A belt-driven generator of 3.3 kg stands on a mower deck, and this part carries it and lets a mechanic set the belt. From the generator's axis in its working position, with x toward the engine, it must move 8 mm back and 20 mm forward. The deck offers four M6 threads at x -32 and 44, y ±86, and between them an opening 104 mm wide. The generator has a 29.6 mm spigot, 3 mm long, and four M6 threads on an 80 mm circle at 45 degrees, bolted from below with M6 x 16. The belt pulls with about 300 N. The engine shakes it at 53 Hz, outdoors. We build 1,000 a year.

The belt is tensioned by sliding the whole generator, so it gets a flat plate with slots: 4 mm S235, laser-cut, tumbled and powder-coated.

The four slots are 7 mm wide, with 28 mm between end centres, which is the 8 plus 20 mm of travel. They are centred on the plate, because the deck's threads sit 6 mm ahead of the generator's axis and the travel is lopsided by the same 6 mm. At 200 mm across, the plate rests on 48 mm of deck on each side of the opening. Its length of 124 mm leaves 6.5 mm of metal beyond each slot.

A 30 mm hole takes the spigot and centres the generator. The spigot is shorter than the plate is thick, so it does not stand out below. Four 7 mm holes take the generator's bolts, whose heads move inside the opening.

The model, in build123d:

```python
"""Generator plate."""

from build123d import *

PLATE_T = 4
M6_HOLE = 7
GENERATOR_PCD = 80
GENERATOR_PLATE = (124, 200)
GENERATOR_BOLTS = (76, 172)
BELT_ADJUST = (-8, 20)  # back to tension the belt, forward to lift it off
ADJUST_L = BELT_ADJUST[1] - BELT_ADJUST[0]

with BuildPart() as plate:
    with BuildSketch():
        RectangleRounded(*GENERATOR_PLATE, 8)
        Circle(15, mode=Mode.SUBTRACT)
        with PolarLocations(GENERATOR_PCD / 2, 4, start_angle=45):
            Circle(M6_HOLE / 2, mode=Mode.SUBTRACT)
        with GridLocations(*GENERATOR_BOLTS, 2, 2):
            SlotCenterToCenter(ADJUST_L, M6_HOLE, mode=Mode.SUBTRACT)  # to tension the belt
    extrude(amount=PLATE_T)

result = plate.part
```
